Please design the rear side plate of a two-finger gripper. Zero is on the gripper's axis, where the plate begins; x forwards, z up, in mm.

- Finger pivots: 10 dowels, 40 long, at x 86, z ±37. They span the 30 gap to the front plate, must be held at both ends and must not work out. Up to 4 kN each end.
- Two base lugs against the plate's inner face, one above the axis and one below: 5 dowels at x 7, z ±30, standing out 5; M4 screws at x 7, z ±21.
- A spacer between the plates at x 72 to 100, z ±20, with M4 screws at x 78 and 94, z ±13. They go in from this plate's outside, into threads in the front plate.
- Bent covers above and below, M3 screws at x 17, z ±38 and x 76, z ±50.5.

The wrist lifts it, so keep it light. Hot castings, spray. 200 a year.

The finger pivots set the thickness. A 40 mm dowel across a 30 mm gap enters each plate by 5 mm, so I use blind 10 mm seats, 5.3 mm deep. The closed ends keep the dowels in without clips. The seat's lead-in and the dowel's chamfer take up to 2.5 mm of the 5 mm, so at 4 kN the pressure is up to 4,000 / (10 x 2.5) = 160 MPa. 6061-T6 yields at about 275 MPa, so it can take that.

A 10 mm plate leaves 4.7 mm behind those seats. It also gives room for M3 threads in its edges, where the covers land. The outline follows the covers: 76 mm high at the base, widening to 101 mm round the pivots, and 100 mm long.

The 5 mm dowel seats are blind too, with a slightly smaller hole drilled 2 mm deeper. The spacer's M4 heads are sunk 6 mm from outside, which leaves 4 mm under them. It is milled from plate and tumbled.

The part in build123d (millimetres):

```python
"""Far cheek."""

import math
from build123d import *

RIGHT = (1, 0, 0)
BACK = (0, 1, 0)
FRONT = (0, -1, 0)
UP = (0, 0, 1)
DOWN = (0, 0, -1)
PITCH = {3: 0.5, 4: 0.7, 5: 0.8, 6: 1, 8: 1.25, 10: 1.5}
CORE = {3: 2.5, 4: 3.3, 5: 4.2, 6: 5, 8: 6.8, 10: 8.5}
CLEAR = {3: 3.4, 4: 4.5, 5: 5.5, 6: 6.6, 8: 9, 10: 11}
SINK = {4: 8, 5: 9.5, 6: 11, 8: 14}
SHEET, BEND_R = 1.5, 1.5
LEAD_IN = 0.5
SLIP = 0.02  # widens the seats that slide over the base's dowels


def grid(us, vs):
    return [(u, v) for u in us for v in vs]


def at_y(y, points):
    return [(x, y, z) for x, z in points]


DOWEL_D = 5
GRIP_CHEEK_T = 10
GRIP_EDGE = [(0, 38), (33, 38), (57, 50.5), (96, 50.5), (100, 45)]
GRIP_CHEEK_SCREWS = [(7, -21), (7, 21)]
GRIP_COVER_XS = (17, 76)
GRIP_CHEEK_DOWELS, CHEEK_DOWEL_DEPTH = [(7, -30), (7, 30)], 5.3  # they carry the cheeks
TIE_SCREWS = grid((78, 94), (-13, 13))
TIE_SINK = 6
FINGER_PIVOT = (86, 37)
FINGER_PIN_D = 10


def facing(way, point=(0, 0, 0)):
    """A place whose Z points the given way."""
    return Location(Plane(point, x_dir=BACK if abs(way[0]) > 0.999 else Vector(RIGHT) - Vector(way) * way[0], z_dir=way))


def outline(points):
    """A face through (u, v) corners; a third number rounds that corner."""
    area = sum(a[0] * b[1] - a[1] * b[0] for a, b in zip(points, points[1:] + points[:1]))
    face = Face(Wire.make_polygon([p[:2] for p in (points if area > 0 else points[::-1])]))
    for u, v, r in (p for p in points if len(p) > 2):
        face = face.fillet_2d(r, [min(face.vertices(), key=lambda c: math.dist((c.X, c.Y), (u, v)))])
    return face


def from_side(face, y0, y1, mode=Mode.ADD):
    """Extrudes a sketch in X and Z from y0 to y1."""
    extrude(Plane.XZ.offset(-y0) * face, amount=y1 - y0, dir=BACK, mode=mode)


def drill(way, points, d, depth):
    """Holes whose mouths look the given way."""
    with Locations(*[facing(way, p) for p in points]):
        Cylinder(d / 2, depth, align=(Align.CENTER, Align.CENTER, Align.MAX), mode=Mode.SUBTRACT)


def tap(way, points, m, depth):
    """Blind threads, drilled three pitches deeper."""
    drill(way, points, m, depth)
    drill(way, points, CORE[m], depth + 3 * PITCH[m])


def sink(way, points, m, through, depth=None):
    """Counterbored holes for cap screws."""
    drill(way, points, CLEAR[m], through)
    drill(way, points, SINK[m], depth or m + 0.5)


def seat(way, points, d, depth):
    """Bores that fit, with a lead-in."""
    drill(way, points, d, depth)
    with Locations(*[facing(way, p) for p in points]):
        Cone(d / 2, d / 2 + LEAD_IN, LEAD_IN, align=(Align.CENTER, Align.CENTER, Align.MAX), mode=Mode.SUBTRACT)


GRIP_COVER_HOLES = list(zip(GRIP_COVER_XS, (GRIP_EDGE[0][1], GRIP_EDGE[2][1])))


def gripper_cheek_features():
    """What both cheeks have; y = 0 is the inner face."""
    edge = [GRIP_EDGE[0], (*GRIP_EDGE[1], BEND_R + SHEET), (*GRIP_EDGE[2], BEND_R), *GRIP_EDGE[3:]]
    pivots = [(FINGER_PIVOT[0], way * FINGER_PIVOT[1]) for way in (-1, 1)]
    from_side(outline(edge + [(p[0], -p[1], *p[2:]) for p in reversed(edge)]), 0, GRIP_CHEEK_T)
    seat(FRONT, at_y(0, pivots), FINGER_PIN_D, CHEEK_DOWEL_DEPTH)
    seat(FRONT, at_y(0, GRIP_CHEEK_DOWELS), DOWEL_D + SLIP, CHEEK_DOWEL_DEPTH)
    drill(FRONT, at_y(0, GRIP_CHEEK_DOWELS), DOWEL_D - 0.2, CHEEK_DOWEL_DEPTH + 2)
    drill(FRONT, at_y(0, GRIP_CHEEK_SCREWS), CLEAR[4], GRIP_CHEEK_T)
    for way in (UP, DOWN):
        tap(way, [(x, GRIP_CHEEK_T / 2, way[2] * z) for x, z in GRIP_COVER_HOLES], 3, 8)


with BuildPart() as cheek:
    gripper_cheek_features()
    sink(BACK, at_y(GRIP_CHEEK_T, TIE_SCREWS), 4, GRIP_CHEEK_T, TIE_SINK)

result = cheek.part
```
